- We need a valve disc for the gas-blast chamber of an SF6 circuit-breaker pole. One design must serve two non-return valves. Both lie level and are shut by gas flow and the disc's own weight.
- Refill valve: the disc lies on a piston crown, round a 25 mm hub, and covers 16 holes of 3.5 mm on a 34 mm circle. Other holes begin at 42.5 mm diameter and must stay open. A retainer sits 2 mm above the crown.
- Check valve: it lies on a partition, round a 25 mm foot, and covers 12 holes of 5 mm on a 34 mm circle. A stop, 30 mm across flats, sits 2 mm above.
- Worst load: 1.5 MPa from above, over the 5 mm holes, in hot SF6 with arc products.
- Life: 10,000 operations without service.
- Quantity: 6,000 a year.

Both valves have the same hub size and hole circle, so one flat ring does both jobs. It is blanked from hard stainless spring strip in a compound die, which cuts bore and rim together.

The bore of 25.5 mm slides freely on the 25 mm hubs and lets the disc shift 0.25 mm sideways. The outside of 41 mm follows from that. Shifted fully, it still laps the 5 mm holes by 0.75 mm and stays 0.5 mm short of the holes that must remain open.

At 0.5 mm thick it weighs 3.2 g, so little suction lifts it, and it has 1.5 mm of lift in the 2 mm of room. The gap at its rim is then π × 41 × 1.5 = 193 mm², more than the 154 mm² of the refill holes. Over a 5 mm hole, 1.5 MPa bends it with about 1.24 × 1.5 × (2.5/0.5)² = 46 MPa, which is low for spring steel.

CAD program (CadQuery, mm):

```python
"""Refill disc."""

import cadquery as cq

DISC_D = 41
DISC_BORE = 25.5
DISC_T = 0.5


outer = DISC_D
inner = DISC_BORE
height = DISC_T

result = cq.Workplane("XY").circle(outer / 2).circle(inner / 2).extrude(height)
```
